On a painting robot, the arm's large links are screwed together through the wall of a round socket. Paint must not fill the screw heads, and a mechanic must get at them without tools. Design the cover.

From the socket's mouth, a seat 143 mm across runs 20 mm inward and ends at a shoulder 146 mm across. Twelve M6 countersunk screws lie in it, 10 mm from the mouth. Their heads are 0.4 mm below the surface, in openings about 14 mm wide. A slot 4.1 mm wide also runs 6 mm in from the mouth.

The next link may turn 1 mm beyond the mouth, so nothing may creep over the edge. The joint sees overspray and wipes with ketone thinner, but no load. Three joints on each arm have this size: 450 a year.

A stretched rubber ring needs no fixing and peels off by hand. I make it of EPDM, which stands ketones better than NBR does. It swells in mineral spirits, so it counts as a wearing part.

The bore is 141.6 mm on a 143 mm seat. That 1% of stretch holds it in place and still lets it roll over the shoulder. It is 19.4 mm wide, which leaves 0.3 mm at each end: it covers the screws and the slot, and stays short of the turning link.

The wall is 2.2 mm, so the band bridges the 14 mm openings without sinking in. On its seat it stands about 0.7 mm above the shoulder.

A plain ring needs no mould. It is cut to width from extruded sleeve.

The part in build123d (millimetres):

```python
"""Shoulder band; z = 0 on its inner end, 19.7 from the socket's mouth, and +z points to the mouth."""

from types import SimpleNamespace
from build123d import *

GAP = 1  # running gap between a housing and the next link
BAND = 1.5  # depth of a band's seat under the neck; the band's wall is thicker by STRETCH
STRETCH = 0.7  # a band's bore lies this much under its seat all round
JOINT_SIZES = dict(
    name=("Shoulder", "Elbow", "Wrist"),
    od=(154, 124, 86), body=(181, 151, 114), top=(214, 186, 138),  # housing across and long; length over the cap
    port=(93, 76, 58), neck=(146, 114, 80), blend=(6, 5, 3),  # side port: height of its axis, diameter, root radius
    face=(138, 110, 78), cover=(108, 88, 62),  # cap's face, and the cover sunk in it
    bore=(144, 114, 77), lip=(11, 10, 7), passage=(118, 91, 60), hatch=(50, 68, 42),  # inside the housing; opening under the cover
    socket=(126, 98, 66), depth=(20, 18, 15), rim=(100, 77, 51), disc=(6, 5, 3),  # spigot joint between links
    socket_m=(6, 5, 4), socket_n=(12, 8, 8), socket_l=(20, 16, 12), socket_z=(10, 8.5, 6), guide=(14.5, 12.5, 9.5),  # its radial screws, and the length that they pierce, from the mouth
    pin=(4, 4, 3), key_l=(12, 10, 8), out_pin_r=(39, 31, 19), out_pin_l=(12, 12, 10),  # dowels that clock a spigot and the output flange
    seal_d=(100, 76, 46), seal_od=(112, 88, 56), seal_w=(7, 6, 4),  # slim shaft seal, made to order
    ring_w=(22, 18, 12), ring_pitch=(104, 82, 52), roller=(10, 8, 5), ring_bore=(32, 26, 16),  # crossed roller bearing, made to order
    ring_m=(6, 5, 3), ring_pcd=(131, 103, 69), ring_n=(12, 12, 8), ring_l=(40, 30, 20),  # screws of its outer ring
    ring_step=(140, 110.5, 74), ring_pin_l=(40, 35, 24),  # its pilot for the gear case; the dowel that clocks the cartridge
    out_m=(10, 8, 5), out_pcd=(72, 56, 35), out_l=(35, 30, 20),  # class 12.9 screws of output flange and flexspline
    gear=(40, 32, 20), ratio=(160, 120, 100), pd=(101.6, 81.3, 50.8), cup=(34, 28, 21.5),  # strain wave set
    spline_od=(135, 110, 70), spline_w=(17, 14, 7.5), spline_pcd=(120, 100, 62), spline_l=(40, 30, 20),  # circular spline
    boss=(68, 55, 34), boss_t=(6, 5, 3), boss_pcd=(52, 42, 25), boss_l=(30, 25, 16), clamp_t=(4, 4, 2),  # flexspline boss
    wave_m=(4, 3, 2.5), wave_pcd=(48, 41, 28), wave_l=(25, 20, 12), wave_recess=(2, 2, 1.5),  # wave generator
    gear_bore=(105, 85, 53.5), web=(4, 3, 2.5), retainer=(111, 92, 57), register=(106, 80, 52),  # gear case, retainer and bearing plate
    case=(127, 97, 66), flange=(4, 4, 3.5), flange_l=(10, 10, 8), vent=(7, 6.5, 3.5), vent_w=(8, 8, 5),  # motor case, and the purge air's way through the motor
    stator=(115, 85, 56), stack=(25, 23, 14), heads=(6.5, 5.5, 4), air_gap=(87, 63, 40), rotor=(72, 51, 30),  # motor
    slots=(24, 18, 18), poles=(28, 20, 20),
    front=((60, 78, 10), (50, 65, 7), (35, 44, 5)),  # bearings 6812, 6810, 6707
    rear=((50, 65, 7), (40, 52, 7), (25, 32, 4)),  # bearings 6810, 6808, 6705
    pilot=((30, 37, 4), (25, 32, 4), (15, 21, 4)),  # bearings 6706, 6705, 6702
    rotor_bore=(34, 29, 18), hub_seat=(48, 38, 23), hub_flats=(45, 35.5, 21.5), code_seat=(44, 35, 21), cable_bore=(23, 19, 10.5),  # shafts
    plate_t=(11, 11, 7), small_m=(3, 3, 2.5), plate_l=(16, 16, 10), lead_hole=(7, 5.5, 3.5),  # end plate
    brake=(92, 68, 46), brake_h=(18, 15, 11), brake_pcd=(82, 60, 40), brake_m=(4, 3, 2.5), brake_l=(25, 20, 16),
    motor_ring=(52, 52, 32), output_ring=(46, 46, 28), reader=(70, 70, 47), reader_bore=(34, 34, 18),  # encoders
    board=(98, 98, 68), board_t=(2.4, 2.4, 1.6), board_bore=(26, 26, 12), board_pcd=(60, 60, 40), board_turn=(30, 30, 60), notch=((22, 38), (22, 38), (16, 26)),
    cap_wall=(4.5, 4.5, 3.5), cap_l=(10, 10, 8),  # cap's spigot and screws
    core=(3.4, 3.4, 2.2), phase=(2.8, 2.2, 1.5), pole=(10.4, 10.4, 5),  # FEP cores: bus 4 and 1.5 mm2, motor 2.5, 1.5 and 0.75 mm2; pitch of the motor's terminals
    coupling=((16, 26, 9), (16, 26, 9), (11, 18, 6.5)), coupling_span=(24, 24, 17), coupling_z=(122, 102, 72), coupling_l=(8, 8, 6),  # bus coupling
    grip=((6, 13, 13), (6, 13, 13), (5, 9, 10.5)), grip_bore=(7.5, 7.5, 5), grip_h=(8, 8, 7), grip_l=(6, 6, 5),  # cable grip on the board
)
SPACERS = (5, 8)
READER_T = 1.6
COVER_T = 3
CODE_RING = 4
REGISTER_L = 2
STOP = 1.5
RELIEF = 1.2
GASKET_T = 1
GROOVE_W = 2
SQUEEZE = 0.2


def joint_size(k):
    """One column of the table, with the heights of the stack from lip to board."""
    j = SimpleNamespace(**{key: row[k] for key, row in JOINT_SIZES.items()})
    j.reach = j.od / 2 + 1 + j.depth  # joint axis to the side port's face
    j.band_wall = BAND + STRETCH
    j.boss_z = j.lip + j.ring_w
    j.spline_z = j.boss_z + j.cup
    j.case_z = j.spline_z + j.spline_w
    j.front_z = j.case_z + j.web
    j.lip_z = j.front_z + j.front[2] + STOP
    j.motor_z = j.lip_z - REGISTER_L
    j.stack_z = j.lip_z + 1 + j.heads
    j.plate_z = j.stack_z + j.stack + j.heads + 1.5
    j.rear_z = j.plate_z + 0.5
    j.brake_z = j.plate_z + j.plate_t
    j.back_z = j.brake_z + j.brake_h
    j.reader_z = j.back_z + SPACERS[0]
    j.hub_z, j.code_z = j.brake_z + 0.5, j.reader_z - 0.5 - CODE_RING  # the rotor shaft's steps for the brake disc and for the encoder ring
    j.output_z = j.reader_z + READER_T + 0.5
    j.board_z = j.reader_z + READER_T + SPACERS[1]
    j.parts_z = j.board_z + j.board_t
    j.pilot_z = j.case_z - j.wave_recess - j.pilot[2]
    j.cover_z = j.top - COVER_T
    j.gasket_z = j.cover_z - (1 - SQUEEZE) * GASKET_T
    j.roof_z = j.gasket_z - 4
    j.nose = j.socket - RELIEF  # the socket's bore behind its screws, where the O-ring seals
    j.groove_z = -j.guide - 1.5 - GROOVE_W  # on a spigot, from its socket's mouth
    j.key_z = -j.pin / 2 - 1.5
    j.liner_z = -GAP - j.disc - 1
    return j


SHOULDER, ELBOW, WRIST = map(joint_size, range(3))
UP = (Align.CENTER, Align.CENTER, Align.MIN)
j = SHOULDER

with BuildPart() as band:
    Cylinder(j.neck / 2, j.depth - 0.6, align=UP)
    Hole(j.neck / 2 - j.band_wall)

result = band.part
```
